- Needed: a cover for the bearing housing beside a cart's drive wheel, to hide and shield its flange. 40 a year.
- Datum: wheel axis z, outward from the frame's side face; y up.
- Behind it is a bracket with its face at z = 3, whose lower edge is rounded to 66 mm about the axis.
- The housing's flange is 56 mm across and ends at z = 8. It has M3 threads, 5 mm deep, on a 48 mm circle at 0, 120 and 240 degrees.
- The housing's barrel, 32 mm across, runs on through the cover.
- The wheel's inner edge turns at z = 31.
- A hex key must reach a set screw from above at z = 20.2.
- It carries no load but a touch of the hand. Dry indoor air, floor dust.

Forty light covers a year don't repay a mould, so this is sintered from PA12 powder and dyed black.

It is a round cup of 66 mm, matching the bracket's rounded edge, with 2 mm walls. Its front face stands at z = 29.5, which leaves 1.5 mm to the turning wheel. The 32.8 mm opening clears the barrel by 0.4 mm all round.

Three 9 mm bosses reach down to the flange at z = 8 and carry the clamping force. The rim ends at z = 3.4, 0.4 mm off the bracket, so the bosses always seat first and the cup isn't strained.

Deep counterbores leave just 2.5 mm of plastic under the screw heads. An M3 x 6 screw then still enters the flange by 3.5 mm, and long screws aren't needed. A 6 mm hole in the top of the wall lets the key through to the set screw.

CAD program (build123d, mm):

```python
"""Motor cover."""

import math
from build123d import *

THICK = 3
COVER_D, COVER_OUT, COVER_WALL, COVER_BOSS, COVER_SEAT = 66, 29.5, 2, 9, 10.5
FLANGE_OUT = 8
FLANGE_PCD = 48
BARREL_D = 32
COVER_SCREWS = (0, 120, 240)
COUPLING_IN = 5.2
COUPLING_L = 18
COUPLING_HUB = 6
GRUBS_AT = (COUPLING_IN + COUPLING_HUB / 2, COUPLING_IN + COUPLING_L - COUPLING_HUB / 2)  # z of the coupling's two set screws; the key goes to the outer one
ACCESS_D = 5
UP = (Align.CENTER, Align.CENTER, Align.MIN)
DOWN = (Align.CENTER, Align.CENTER, Align.MAX)


def polar(diameter, angles):
    return [(diameter / 2 * math.cos(math.radians(a)), diameter / 2 * math.sin(math.radians(a))) for a in angles]


rim = THICK + 0.4  # the bosses seat, the rim stays just clear
with BuildPart() as cover:
    with Locations((0, 0, rim)):
        Cylinder(COVER_D / 2, COVER_OUT - rim, align=UP)
    fillet(cover.edges().sort_by(Axis.Z)[-1], COVER_WALL)
    Cylinder(COVER_D / 2 - COVER_WALL, COVER_OUT - COVER_WALL, align=UP, mode=Mode.SUBTRACT)
    Cylinder(BARREL_D / 2 + 0.4, COVER_OUT, align=UP, mode=Mode.SUBTRACT)
    with Locations(*[(x, y, COVER_OUT) for x, y in polar(FLANGE_PCD, COVER_SCREWS)]):
        Cylinder(COVER_BOSS / 2, COVER_OUT - FLANGE_OUT, align=DOWN)
        CounterBoreHole(1.8, 3.2, COVER_OUT - COVER_SEAT)
    with Locations(Location((0, 0, GRUBS_AT[1]), (-90, 0, 0))):
        Cylinder(ACCESS_D / 2 + 0.5, COVER_D, align=UP, mode=Mode.SUBTRACT)  # the key reaches the set screw from above

result = cover.part
```
